To keep a cold plate's mounting low, each clamp spring sits sunk below the steel frame that it pulls down. This piece holds the spring there. Heights are from the frame's top face.

- Frame: 3 mm thick, with an 8.9 mm hole and a 90° countersink 9.8 mm across. Nothing may stand above its top.
- Spring: 7.5 mm outside, 1.5 mm wire, pushing down with up to 170 N at 17.6 mm below.
- Screw head: 7.2 mm across, underside 2.6 mm down when tight. Released, it rises 3.7 mm, and must find its way back in.
- Screw: 3 mm waist. When released, its 4 mm shoulder stands in the bottom of this piece and centres the frame.
- Under load the frame bends, and the bottom swings up to 0.5 mm sideways. It mustn't touch the screw.
- Room below the frame, before it bends: 9.6 mm across, down to 19.8 mm.
- 24,000 a year, in dry air.

Room and spring leave a thin sleeve: 8.8 mm outside and 7.8 mm inside, so a 0.5 mm wall round a 7.5 mm spring. A round part with a concentric seat and bore is turned from bar, in free-cutting stainless 303, which needs no paint in the bore.

An 8.95 mm seat presses into the 8.9 mm hole. Above it a 9.5 mm flange with a 45° underside sits flush in the countersink and takes the spring's pull, so the press fit only keeps the cup in place.

The floor is 1 mm thick and ends 18.6 mm down, 1.2 mm short of the limit. At its edge 170 N gives only about 7 MPa of shear. Its hole is 4.6 mm: close enough for the 4 mm shoulder to centre the frame, and 0.8 mm a side clear of the waist, against 0.5 mm of swing. A 0.3 mm chamfer at the mouth leads the head back in.

The model, in FreeCAD:

```python
"""Spring cup. z = 0 is the top of the flange."""

import FreeCAD as App
import Part
from FreeCAD import Vector

frame_t = 3
flange_d = 9.5
cup_seat = 8.95
flange_land = 0.15
sink_depth = flange_land + (flange_d - cup_seat) / 2
cup_d, cup_bore, cup_l, cup_floor, cup_guide, cup_edge = 8.8, 7.8, 18.6, 1, 4.6, 0.2  # sinks the spring to keep the mounting low
cup_mouth = 0.3  # leads the released screw's head back into the cup

points = [
    (cup_guide / 2, -cup_l),
    (cup_d / 2 - cup_edge, -cup_l),
    (cup_d / 2, cup_edge - cup_l),
    (cup_d / 2, -frame_t - cup_edge),
    (cup_seat / 2, -frame_t),
    (cup_seat / 2, -sink_depth),
    (flange_d / 2, -flange_land),
    (flange_d / 2, 0),
    (cup_bore / 2 + cup_mouth, 0),
    (cup_bore / 2, -cup_mouth),
    (cup_bore / 2, cup_floor - cup_l),
    (cup_guide / 2, cup_floor - cup_l),
]
profile = Part.makePolygon([Vector(r, 0, z) for r, z in points + points[:1]])
cup = Part.Face(profile).revolve(Vector(0, 0, 0), Vector(0, 0, 1), 360)

result = cup
Part.show(result)
```
